Both ends of the hydraulic cylinder that raises a robot's boom need a pivot. At each end the cylinder's eye is 50 mm wide with a lined 30 mm bore, centred between two 10 mm steel plates whose inner faces stand ±50 mm from the middle. The plates are bored 30 mm in line. At relief pressure the cylinder pushes with 62 kN, and the eye swings slowly under load. At the lower end, batteries stand 19 mm outside the plates. The joint works outdoors and must come apart for a seal change; 80 pivots are needed a year.

The wide gap between plates makes bending the main load. Half of 62 kN acts 55 mm from the middle at the plate and 12.5 mm at the eye, so the moment is 31 kN × 42.5 mm = 1.3 kN m. A 30 mm pin then sees about 500 MPa. Structural steel would bend, so it is 42CrMo4.

The pin is turned at both ends, induction hardened and ground to 29.95 mm, which gives a running fit. Hard chrome protects it from rust, which would wear the eye's lining.

It is 120 mm long, flush with the plates' outer faces. Each end has an M8 thread, 18 mm deep, for a screwed-on cap. A low cap fits in the 19 mm beside the batteries. One removed cap frees the pin, which leaves on the other cap's side and takes that cap along. At the lower end both batteries are lifted out first: one stands in front of the cap's screw, the other in the pin's way out. The threads end within 25 mm of the faces, away from the highest bending. Chamfers of 1 mm help it into the bores.

The model, in CadQuery:

```python
"""Lift pin."""

import cadquery as cq

RUNNING = 0.05  # comes off a pin or shaft
PITCH = {3: 0.5, 4: 0.7, 5: 0.8, 6: 1, 8: 1.25, 10: 1.5, 12: 1.75, 16: 2, 20: 2.5}
PIN_D = 30
CAP_SCREW = 8
CAP_THREAD = 18
BOOM_W = 100
LUG_T = 10


def blind_thread(d, depth):
    """The room of a tapped hole that goes down from z = 0, with its pilot and the drill's point."""
    pilot, deep = round(d - PITCH[d] + 0.01, 1) / 2, depth + 4 * PITCH[d]
    return (
        cq.Workplane("XZ")
        .polyline([(0, 0), (0, -deep - 0.6 * pilot), (pilot, -deep), (pilot, -depth), (d / 2, -depth), (d / 2, 0)])
        .close()
        .revolve(360, (0, 0, 0), (0, 1, 0))
    )


LUG_HALF = BOOM_W / 2 + LUG_T
d = PIN_D
length = 2 * LUG_HALF

hole = blind_thread(CAP_SCREW, CAP_THREAD).translate((0, 0, length / 2))

pin = (
    cq.Workplane("XY")
    .circle((d - RUNNING) / 2)
    .extrude(length / 2, both=True)
    .faces("<Z or >Z")
    .edges()
    .chamfer(1)
    .cut(hole)
    .cut(hole.mirror("XY"))
)

result = pin
```
